A permanent-magnet rotor needs a ring at each end that stops its magnets from creeping endwise and gives the balancing machine metal to drill away. The ring is pressed onto a steel shaft seat of 24.04 mm and bears on the magnets' end faces, which span diameters 30.5 to 36.5 mm. It turns at 5,000 rpm inside a 38.1 mm stator bore and has up to 4 mm of length. It must not short-circuit the magnets' field, and must stay tight when the rotor is hot. The rotor weighs about 0.8 kg. It is balanced with its brake hub on, which is 33.4 mm across the splines and stands 5.5 mm behind the rear ring. Yearly number: 20,000.

Magnetic steel across the magnets' ends would bridge their poles, so the ring is austenitic stainless 303, which also cuts freely. It is faced, turned, bored and parted from tube in one chucking.

The outside is 36.5 mm, level with the magnets, so it backs their full thickness and keeps 0.8 mm to the stator. The bore is 24 mm, held to +0.006/−0.015. Stainless grows more than the steel shaft, and the 0.04 mm nominal interference leaves grip when hot.

A thickness of 3 mm leaves room for blind balancing holes, drilled inward from the rim, since the brake hub covers the rear ring's face out to a radius of 16.7 mm. A hole 2 mm across and 4 mm deep, midway along the rim, removes about 0.10 g; at a mean radius of 16.25 mm that corrects 1.6 g mm. The holes differ with each rotor, so none is made beforehand. The edges of one face have 0.3 mm chamfers.

CAD program (build123d, mm):

```python
"""Balance ring. Stops the magnets endwise; the balancing machine drills its rim, by as much as each rotor needs."""

from math import dist
from build123d import *

MAGNET_T = 3
CORE_D = 30.5
CORE_BORE = 24
BALANCE_D, BALANCE_T, BALANCE_EDGE = CORE_D + 2 * MAGNET_T, 3, 0.3


def outline(corners, plane=Plane.XY):
    """A face through corners (x, y) or (x, y, radius)."""
    points = [tuple(c[:2]) for c in corners]
    if sum(a[0] * b[1] - a[1] * b[0] for a, b in zip(points, points[1:] + points[:1])) < 0:
        points.reverse()
    with BuildSketch(plane) as sketch:
        Polygon(*points, align=None)
        for radius in sorted({c[2] for c in corners if len(c) > 2}):
            rounded = [c[:2] for c in corners if c[2:] == (radius,)]
            fillet([v for v in sketch.vertices() if any(dist((v.X, v.Y), c) < 1e-6 for c in rounded)], radius)
    return sketch.sketch


def section(corners):
    """Half section (r, z) of a round piece."""
    return outline(corners, Plane.XZ)


def bush(bore, outside, length, edge=0):
    """Half section of a plain ring, its four edges chamfered by edge."""
    r, R = bore / 2, outside / 2
    if not edge:
        return section([(r, 0), (R, 0), (R, length), (r, length)])
    return section([(r + edge, 0), (R - edge, 0), (R, edge), (R, length - edge), (R - edge, length), (r + edge, length), (r, length - edge), (r, edge)])


with BuildPart() as ring:
    revolve(bush(CORE_BORE, BALANCE_D, BALANCE_T), Axis.Z)
    chamfer(ring.faces().sort_by(Axis.Z)[-1].edges(), BALANCE_EDGE)

result = ring.part
```
